The front wheel of a rubber track is carried on a sliding square tube, so that the track can be tensioned. The guide houses that slide. All distances run backward from the end plate at the front of the side beam.

- Slide: 50 mm square tube, up to 50.5 mm at its tolerance. Its rear end works 153 mm back, and moves from 123 to 203 mm.
- The guide lies on the flat top of a 60 mm wide beam.
- A crossmember, 100 mm wide and 60 mm deep, is welded to its inner side from 93 to 193 mm back.
- An M10 stop screw enters from above, 28 mm back. Its thread is in a pad, 30 mm square and 12 mm thick, that is welded on top of the guide.
- The tensioning nuts end 233 mm back and need spanner room.
- The slide's rear end can press upward with 13 kN.
- The slide is greased; mud gets everywhere.
- Yearly need: 100.

The bore has to clear a 50.5 mm slide at every mill tolerance. Square tube of 60 × 60 × 4 has a nominal bore of 52 mm and still 50.6 mm at its limits of size and wall. But EN 10219-2 also lets each side bow by 0.5 mm, which can pinch the bore to 49.6 mm and swell the slide as well. So before welding, every guide must pass a 50.6 mm square plug gauge over its whole length, and every slide a 50.5 mm square ring gauge. The seams to its neighbours can draw the guide's walls in, so it is welded on a mandrel and must pass its gauge again afterwards. A 5 mm wall would leave 50 mm, and the slide would jam. The weld bead inside the tube is scarfed off for the same reason.

The 60 mm outside matches the beam below and the crossmember's depth. S355 suits the welds to all its neighbours. The slide presses on the top wall across a 30 mm flat; how that 4 mm wall stands 13 kN is to be tested.

At 213 mm long, the guide covers the slide's rearmost place by 10 mm and runs 20 mm past the crossmember's weld. It ends 20 mm short of the nuts.

The tube is sawn square. One 11 mm hole in the top wall clears the stop screw.

The part in FreeCAD (millimetres):

```python
"""Slide guide. y runs forward from the track's drive axle, and the end plate's rear face is at BEAM_END; x and z start from the tube's own axis."""

import FreeCAD as App
import Part
from FreeCAD import Vector

BEAM_END = 1568
GUIDE_W, GUIDE_WALL, GUIDE_START = 60, 4, 1355  # its inner seam is scarfed; at EN 10219's limits of size and wall, with flat sides, its bore is 50.6 and the slide 50.5
STOP_Y = 1540
STOP_D = 10


def rounded_bar(width, height, radius, start, end):
    """Bar along y with rounded long edges."""
    bar = Part.makeBox(width, end - start, height, Vector(-width / 2, start, -height / 2))
    long_edges = [e for e in bar.Edges if abs(e.Vertexes[0].Y - e.Vertexes[1].Y) > 1]
    return bar.makeFillet(radius, long_edges)


def tube(width, height, wall, start, end):
    """EN 10219 hollow section."""
    outer = rounded_bar(width, height, 2 * wall, start, end)
    inner = rounded_bar(width - 2 * wall, height - 2 * wall, wall, start, end)
    return outer.cut(inner)


guide = tube(GUIDE_W, GUIDE_W, GUIDE_WALL, GUIDE_START, BEAM_END)
guide = guide.cut(Part.makeCylinder(STOP_D / 2 + 0.5, GUIDE_WALL + 2, Vector(0, STOP_Y, GUIDE_W / 2 - GUIDE_WALL - 1)))

result = guide
Part.show(result)
```
